- Joins the upper tube of a robot arm to a joint, at each end of the tube: 4,000 a year.
- Datum: the rim of the joint's side flange, z = 0, with the tube toward +z.
- Joint side: a recess 112 mm across and 6.5 mm deep, with ten M4 threads, 9.6 mm deep, on a 100 mm circle at 30° steps, none at 0° and 180°. A 4 mm dowel at 180° on that circle stands 3 mm out of the recess's floor. A radial M3 screw comes in at 0°, z = −3.25.
- Tube side: 88 mm outside, end face at z = 3, bore opened to 81 mm for 33 mm. A 4 mm cross pin enters at 0°, 12 mm from the tube's end.
- A bundle of wires, 6 mm across, passes through and must be tied here.
- Load: 220 N m bending, 217 N m twisting.
- The joint must come off without disturbing the tube.

Both neighbours are round and concentric, so one turned piece can centre both. I turn it from thick 6061 tube and then drill it.

Toward the joint, a 111.9 mm spigot fills the recess. The plate is 9.5 mm thick and reaches 3 mm above the rim. The M4 screws stand outside the tube, with 2.5 mm between their heads and its wall, so the joint unscrews while the tube stays bonded.

Toward the tube, an 80.9 mm spigot, 32 mm long, leaves a 0.05 mm bond line. Twisting by 217 N m puts about 0.7 MPa on the glue. The cross pin's hole goes right through the spigot's 5 mm wall and fixes the angle to the joint's dowel hole.

The bore is 71 mm. A lip 2 mm thick narrows it to 55 mm, and two 5.5 mm holes in the lip take the cable tie.

The part in build123d (millimetres):

```python
"""Tube flange."""

from build123d import *

PITCH = {2: 0.4, 2.5: 0.45, 3: 0.5, 4: 0.7, 6: 1}
TAP_DRILL = {2: 1.6, 2.5: 2.05, 3: 2.5, 4: 3.3, 6: 5}
CLEAR = {2: 2.4, 2.5: 2.9, 3: 3.4, 4: 4.5}
POINT = 0.3  # height of a drill's point, in diameters
LEAD = 0.4  # lead-in chamfers
CLOSE = 0.005  # comes off the radius of the pilots that centre the cam and the output encoder
EASY = 0.05  # comes off the radius of the clamp rings and the couplings' spigots
GLUE = 0.05  # bond line
COUPLING_ANGLES = [a for a in range(30, 360, 30) if a != 180]  # from the locating screw
PIN = 8
STOP_PLAY = 0.03
CROSS_PIN, CROSS_PIN_AT = 4, 12  # clocks each bonded spigot, this far from the tube's end
BAND_WIDTH = 5.3
WHEEL = 1.52
THRUST_WASHER = 0.91
PIN_HEAD_D = 9
CUSHION_D = 10
READER = (9, 8)
ENCODER_RING = 4
ENCODER_GAP = 0.3
MOTOR_TRACK, OUTPUT_TRACK, RING_COLLAR = 0.5, 5.5, 4  # the encoder rings' heights over the carrier, and that of the set screw's collar
TIE_HOLES = 5
LIP, LIP_HOLE, LIP_HOLES, LIP_EDGE = 2, 5.5, 8, 4.5  # thickness of the lip in a tube's end, and its two holes
LOCATING_THREAD = 5.6


class Module:
    """Sizes of a joint module, large or small. Its axis is z, with the cap up and the output down; its side flange faces +x."""

    def __init__(m, name):
        def size(large, small):
            return large if name == "Large" else small

        m.name = name
        m.rated, m.peak, m.speed = size((133, 207, 223), (13.5, 34, 237))

        # Outside
        m.barrel = size(59.5, 38.5)
        m.neck = m.barrel - 1  # side boss, and the barrel below the arched step
        m.out = size(71, 54)  # centre to the output coupling
        m.side = size(69.5, 48.5)  # centre to the side flange
        m.end = size(56, 44)  # centre to the housing's open end
        m.top = size(81, 60.5)
        m.rim = size(44.5, 29)  # height of the slanted rim on the axis
        m.blend = size(6, 4)
        m.arch = size(26, 18)  # height of the arched step
        m.crown, m.cap_wall = size((57, 2.6), (37.3, 2.2))  # the cap's radius at its top, and its wall
        m.facet_from, m.facet_drop = size((32, 5), (26, 3.5))
        m.plateau, m.plateau_step = size((52.5, 1.5), (33.5, 1.2))  # the raised field between the facets
        m.cap_circle, m.cap_angles = size((47, (0, 120, 240)), (31, (60, 180, 300)))
        m.cap_seat = m.top - size(4, 3.5)

        # Coupling
        m.bolt = size(4, 3)
        m.bolt_circle = size(50, 31)
        m.bolt_length, m.bolt_thread = size((18, 9.6), (12, 6.2))
        m.eye = size(8.6, 6.8)
        m.spigot = size(56, 36)
        m.recess = size(6.5, 5.5)
        m.grip = size(9, 7)  # thickness of the keyhole flange
        m.groove_r = size(44, 26.3)  # in its face
        m.face = -m.out - m.recess
        m.ribs = size((15, 17.5, 42, 44.5, 55), (9.5, 11.5, 25.5, 28, 34))  # edges of the side flange's rings
        m.rib, m.boss = size((2.5, 8), (2, 6))
        m.channel = size(16, 11)  # wire way from the centre to the window
        m.band_at = -m.out + size(1.6, 0.9)
        m.band_width = size(7.7, BAND_WIDTH)
        m.band_stretch = size(0.5, 0.25)
        m.slide_wall = size(1.2, 0.9)

        # Reducer
        m.gear_r = size(55, 35)
        m.gear_seat = size(-31.5, -26.5)
        m.brim = size(3.5, 2.5)
        m.race = size(20, 14)
        m.race_r = size(45, 27)
        m.gear_circle = size(51, 32)
        m.gear_screws, m.gear_thread = size((12, 9.3), (8, 7.3))
        m.pitch_r = size(31.75, 17.8)
        m.spline_r, m.spline, m.spline_circle = size((42.5, 10, 38.5), (25, 6, 22))
        m.spline_screws = size(16, 8)
        m.race_at = m.gear_seat - m.brim - m.race
        m.spline_at = m.race_at - 1 - m.spline
        m.cam_at = m.spline_at + 0.5
        m.cam_hub = size(-46, -35)
        m.clamp_at = -m.end - size(6.5, 4.5)
        m.clamp_screw, m.output_screw = size((35, 25), (25, 16))

        # Shafts, bearings (bore, outside, width) and seal
        m.front, m.front_name = size(((25, 37, 7), 6805), ((15, 24, 5), 6802))
        m.rear, m.rear_name = size(((25, 37, 7), 6805), ((17, 26, 5), 6803))
        m.tail, m.tail_name = size(((17, 23, 4), 6703), ((10, 15, 4), 6700))  # in the rotor's end, under the output encoder
        m.cam_bore = size(25, 15)
        m.seal = size((30, 47), (17, 30))
        m.rotor_bore = size(19, 11)
        m.wire_bore = size(14, 8)
        m.bush_hole, m.bush_bore = size((12, 6), (6, 4.2))
        m.tube_r = m.tail[0] / 2 - CLOSE
        m.hub_r = size(19, 14)
        m.hub_circle = m.hub_r - 3.5
        m.hub_top = m.cam_at + m.front[2]

        # O-rings of the grease room (bore, cord): at the flexspline's brim, the circular spline and the hub. The reducer comes sealed between its own rings
        m.brim_ring = size((92, 1.5), (54, 1.5))
        m.spline_ring = size((66, 1.5), (36.5, 1))
        m.hub_ring = size((23, 1), (13, 1))
        m.hub_ring_at = m.spline_at - 3

        # Motor
        m.stator_r, m.air_r, m.magnet_bore = size((42.5, 31.5, 51), (25, 17.5, 26))
        m.stator_at, m.stack, m.end_turns = size((-14, 23, 5.5), (-11, 14, 4))
        m.motor_wire, m.amps = size(("AWG14 PTFE", 19), ("AWG24 PTFE", 2.6))
        m.motor_rpm = 5000  # unloaded on 48 V; the joint's full speed takes 3754 (large) or 3990
        m.motor_torque = size(2.1, 0.25)  # the large one gives 138 N m, after 0.15 of drag and a reducer of 70%
        m.stator_top = m.stator_at + m.stack
        m.sleeve = m.stator_r + size(3.5, 2.5)
        m.wall_r = m.barrel - size(3, 2.6)  # inside, at the top of the rim
        m.floor = m.gear_seat + 4

        # Brake
        m.deck = size(17, 7)  # the carrier and the brake pin's head stand here
        m.pin = size((49, 150), (28.5, 135))  # radius, angle
        m.cushioned, m.pin_boss = size((True, CUSHION_D + 5), (False, PIN_HEAD_D))
        m.wheel_at = m.deck + 3
        m.wheel_r = m.pin[0] - 1.5
        m.wheel_root, m.wheel_tip = size(((24, 5, 12), 1.5), ((15, 2.6, 8), 1.2))  # a point's start, half width and fillet; half its tip
        m.clutch_force, m.clutch_travel = size((620, 2.3), (70, 1.3))  # the travel is from the wave washer's free height to its fitted one
        m.wheel_bore, m.wheel_hub, m.wheel_flats = size((30, 21, 28), (20, 14.5, 18.4))
        m.clutch_d, m.wave = size((39, 3.3), (26, 1.2))  # outside of the washers; fitted height of the wave washer
        m.waves, m.wave_turns, m.wave_strip = size((3, 6, 0.45), (3, 2, 0.3))
        m.wave_at = m.wheel_at - THRUST_WASHER - m.wave
        m.clip_groove, m.clip = size((28.6, 1.5), (19, 1.2))  # DIN 471
        m.clip_at = m.wheel_at + WHEEL + THRUST_WASHER

        # Carrier, encoders and board
        m.shelf = size(35, 25)
        m.carrier_r = size(54.6, 34.3)
        m.pilot = m.carrier_r - 0.7
        m.rear_at = size(27, 17.5)
        m.leg_r, m.leg_angles = size((51.2, (90, 210, 330)), (30.5, (90, 225, 315)))
        m.bus_gate, m.motor_gate, m.gate = size((22, 270, 16), (0, 270, 12))  # wire notches: two angles, width
        m.post_r, m.post_angles, m.post = size((33, (90, 215, 335), 20), (20.5, (100, 243, 338), 15))
        m.standoff = size(40, 30)
        m.encoder_r = size(19, 13)
        m.reader_angles = size((55, 183), (32, 203))  # motor, output
        m.reader_r = m.encoder_r + ENCODER_GAP + READER[0] / 2
        m.board_r = size(53, 34)
        m.notch_r, m.notch_angles = m.board_r - size(7, 5), size((m.bus_gate, m.motor_gate), (m.bus_gate,))
        m.board_at = m.shelf + m.post
        m.tail_at = m.shelf + MOTOR_TRACK + ENCODER_RING - m.tail[2]
        m.tube_top = m.shelf + OUTPUT_TRACK + ENCODER_RING + RING_COLLAR

        # The board's sockets: radius, angle and the way each faces
        m.sockets = {
            "J1": size((25, 22, 22), (13.5, 13, 0)),  # 48 V, toward the side flange
            "J2": size((39, 165, 345), (26.5, 127, 307)),  # 48 V, toward the hollow shaft
            "J3": size((40, 40, 22), (26, 30, 0)),  # CAN, toward the side flange
            "J4": size((22, 350, 0), (22, 312, 312)),  # CAN, for the wires in the hollow shaft, but facing outward
            "J5": (*size((35.5, 270), (21.3, 277)), m.motor_gate),  # motor: a terminal on top (large), or a socket underneath that opens outward, over the housing's rim
            "J6": size((49, 103, 103), (30, 100, 100)),  # motor encoder; from here on they hang under the board's edge, where the housing's rim is low
            "J7": size((49, 198, 198), (30, 218, 218)),  # output encoder
            "J8": size((49, 180, 180), (30, 198, 198)),  # brake
        }
        m.bundle_r, m.tie_aside = size((3, 0), (2.4, 3))  # the bus's radius, and its tie's place in the board's notch, in line with the terminal
        m.leads = size((65, 36, 50, 32), (46, 42, 44, 20))  # free lengths: motor, brake and the two encoders
        m.shaft_branches = size((39, 38), (26, 32))  # and of 48 V and CAN, from the board to their bundles
        m.edge_branches = size((9.5, 42), (7.3, 32))


LARGE = Module("Large")
UPPER_R, UPPER_WALL = 44, 4
TUBE_PLATE, TUBE_SPIGOT = 3, 32
TUBE_LIP = (27.5, -15, 8)  # in each tube flange, for the wires' tie: radius, angle of the tie, height


def at(radius, angle, z=0):
    """A place on a circle, with its x pointing outward."""
    return Rot(0, 0, angle) * Pos(radius, 0, z)


def around(radius, count, z=0, first=0):
    return [at(radius, first + 360 * k / count, z) for k in range(count)]


def flipped(places):
    return [place * Rot(180, 0, 0) for place in places]


def radial(radius, angle, z):
    """A place on a cylinder, with its z pointing outward."""
    return at(radius, angle, z) * Rot(0, 90, 0)


def turned(outline, mode=Mode.ADD, rounds=0):
    """Revolves an outline of (radius, z) about z."""
    with BuildSketch(Plane.XZ) as half:
        Polygon(*outline, align=None)
        if rounds:
            fillet([v for v in half.vertices() if v.X > 0], rounds)
    return revolve(half.sketch, Axis.Z, mode=mode)


def bored(places, outline, mode=Mode.SUBTRACT):
    """Cuts a hole of that outline at each place, down its z."""
    with BuildPart() as tool:
        turned([(0, outline[0][1]), *outline, *([(0, outline[-1][1])] if outline[-1][0] else [])])
    with Locations(*places):
        add(tool.part, mode=mode)


def drilled(places, d, depth):
    bored(places, [(d / 2, 0), (d / 2, -depth)])


def tapped(places, d, depth, mode=Mode.SUBTRACT):
    """Blind threads, drilled two pitches deeper."""
    core, floor = TAP_DRILL[d], depth + 2 * PITCH[d]
    bored(places, [(d / 2, 0), (d / 2, -depth), (core / 2, -depth), (core / 2, -floor), (0, -floor - POINT * core)], mode)


def tie_holes(place, pitch=TIE_HOLES):
    return [place * p for p in around(pitch / 2, 2, first=90)]


def lip_holes(lip):
    radius, angle, z = lip
    return flipped(tie_holes(at(radius + LIP_EDGE, angle, z), LIP_HOLES))


def lip_outline(lip, bore):
    radius, _, z = lip
    return [(bore, z), (radius + LEAD, z), (radius, z + LEAD), (radius, z + LIP - LEAD), (radius + LEAD, z + LIP), (bore, z + LIP)]


def coupling_bolts(m, z):
    return [at(m.bolt_circle, a, z) for a in COUPLING_ANGLES]


def locating_hole(m, face):
    return radial(m.spigot, 0, face + m.recess / 2)


def stop_pin(m, z):
    return at(m.bolt_circle, 180, z)


def upper_pin(z):
    return radial(UPPER_R, 0, z)


def tube_flange_outline():
    m, seat, end = LARGE, UPPER_R - UPPER_WALL + 0.5 - GLUE, TUBE_PLATE + TUBE_SPIGOT
    spigot, bore = m.spigot - EASY, UPPER_R - UPPER_WALL - 4.5
    return ([(spigot - LEAD, -m.recess), (spigot, LEAD - m.recess), (spigot, TUBE_PLATE - 1), (spigot - 1, TUBE_PLATE), (seat, TUBE_PLATE), (seat, end - 1), (seat - 1, end)],
            [(bore + 1, -m.recess), (bore, 1 - m.recess), *lip_outline(TUBE_LIP, bore), (bore, end - 1), (bore + 1, end)])


outside, bore = tube_flange_outline()
with BuildPart() as flange:
    turned(outside + bore[::-1])
    drilled(coupling_bolts(LARGE, TUBE_PLATE), CLEAR[4], 10)
    drilled([stop_pin(LARGE, TUBE_PLATE)], LARGE.bolt + STOP_PLAY, 10)
    drilled([upper_pin(TUBE_PLATE + CROSS_PIN_AT)], CROSS_PIN, PIN + 2)
    drilled(lip_holes(TUBE_LIP), LIP_HOLE, LIP)
    tapped([locating_hole(LARGE, -LARGE.recess)], 3, LOCATING_THREAD)

result = flange.part
```
